A pool robot's 7 mm floating cable must be held where it leaves the deck, so that a 100 N outward pull never reaches the plug inside; the plug is moulded on and 15 mm across, and two of these pieces, alike, share the job. The cable passes through a 16 mm hole in a 2.5 mm floor with a 19.5 mm well above it, and level with the floor's underside, 16.5 mm either side of the cable's axis, end two bosses with 2.8 mm pilot holes for 3.5 mm screws. The place is wet with chlorinated water, the cable bends in all directions above the deck, and 100,000 pieces are needed a year.

Since the plug cannot pass a closed ring, each piece is half a sleeve. The second half is the same piece turned by 180°, so one mould serves both. Each has one clear hole and one pilot for the cross screws, 8.5 mm either side of the cable.

The bore is 7.2 mm, with two ribs that narrow it to 6 mm and bite 0.5 mm into the jacket. Above them it flares to 11.6 mm, which spares the cable a sharp bend.

A 15.6 mm neck centres the pair in the deck's hole. The 2.5 mm flange lies under the floor, so an outward pull presses it against the deck and does not load the two ear screws. Their holes are split by the joint face, half in each piece.

Glass-filled PP is stiff and stands pool water. All holes and the groove open toward the joint face or along the mould's pull, so no slides are needed.

The part in CadQuery (millimetres):

```python
"""Cable clamp. One of two like halves, on +x of the cable: two ribs bite 0.5 into the jacket, and the flange is screwed under the deck."""

import cadquery as cq
from math import radians, tan

WALL = 2.5
DRAFT = 1
LEAST_DRAFT = 0.6
PILOT_D = 2.8
CLEAR_D = 4
BOSS_D = 8
SCREW_L, GRIP = 13, 13  # screw length, usual pilot depth; the pilot here is 8.5 deep
LEAD_IN = 0.5
CABLE_D = 7
PLUG_HOLE = 16
CLAMP_SCREW = (5.2, 8.5, -6.5)
CLAMP_EAR = 16.5


def rounds(y, z, d, length, draft=0):
    """A round prism along +x that narrows as it leaves the YZ plane."""
    return cq.Workplane("YZ").center(y, z).circle(d / 2).extrude(length, taper=draft)


def pilot(y, z, depth, d=PILOT_D):
    """Hole for a thread-forming screw, of that diameter at half the usual grip."""
    return rounds(y, z, d + GRIP * slope(LEAST_DRAFT), depth, LEAST_DRAFT)


def slope(angle):
    return tan(radians(angle))


def turned(profile):
    return cq.Workplane("XZ").polyline(profile).close().revolve(360, (0, 0, 0), (0, 1, 0))


(seat, y, z), r, neck = CLAMP_SCREW, CABLE_D / 2 + 0.1, PLUG_HOLE / 2 - 0.2
ribs = [point for h in (-9, -4) for point in ((r, h - 0.9), (r - 0.6, h - 0.2), (r - 0.6, h + 0.2), (r, h + 0.9))]

flange = (
    cq.Workplane("XY", origin=(0, 0, -WALL))
    .rect(16.8, 2 * CLAMP_EAR + 9)
    .extrude(WALL)
    .edges("|Z")
    .fillet(7)
)
ear_holes = (
    cq.Workplane("XY", origin=(0, 0, -WALL))
    .pushPoints([(0, CLAMP_EAR), (0, -CLAMP_EAR)])
    .circle(CLEAR_D / 2)
    .extrude(WALL)
)

half = (
    turned([(0, -12), (r + 2.4, -12), (r + 2.4, -WALL), (neck, -WALL), (neck, 7), (neck - LEAD_IN, 8), (0, 8)])
    .union(flange)
    .cut(ear_holes)
    .cut(cq.Workplane("XY").box(20, 50, 40).translate((-10, 0, 0)))
    .union(cq.Workplane("YZ").center(0, z + 2.5).rect(2 * y, 5).extrude(seat - 1))
    .union(rounds(y, z, BOSS_D + 0.6, seat, DRAFT))
    .union(rounds(-y, z, BOSS_D + 0.6, SCREW_L - seat + 2.2, DRAFT))
    .cut(turned([(0, -12), (r + 0.4, -12), (r, -11.4), *ribs, (r, 1), (r + 2.2, 8), (0, 8)]))
    .cut(rounds(y, z, CLEAR_D, seat))
    .cut(pilot(-y, z, SCREW_L - seat + 0.7))
)

result = half
```
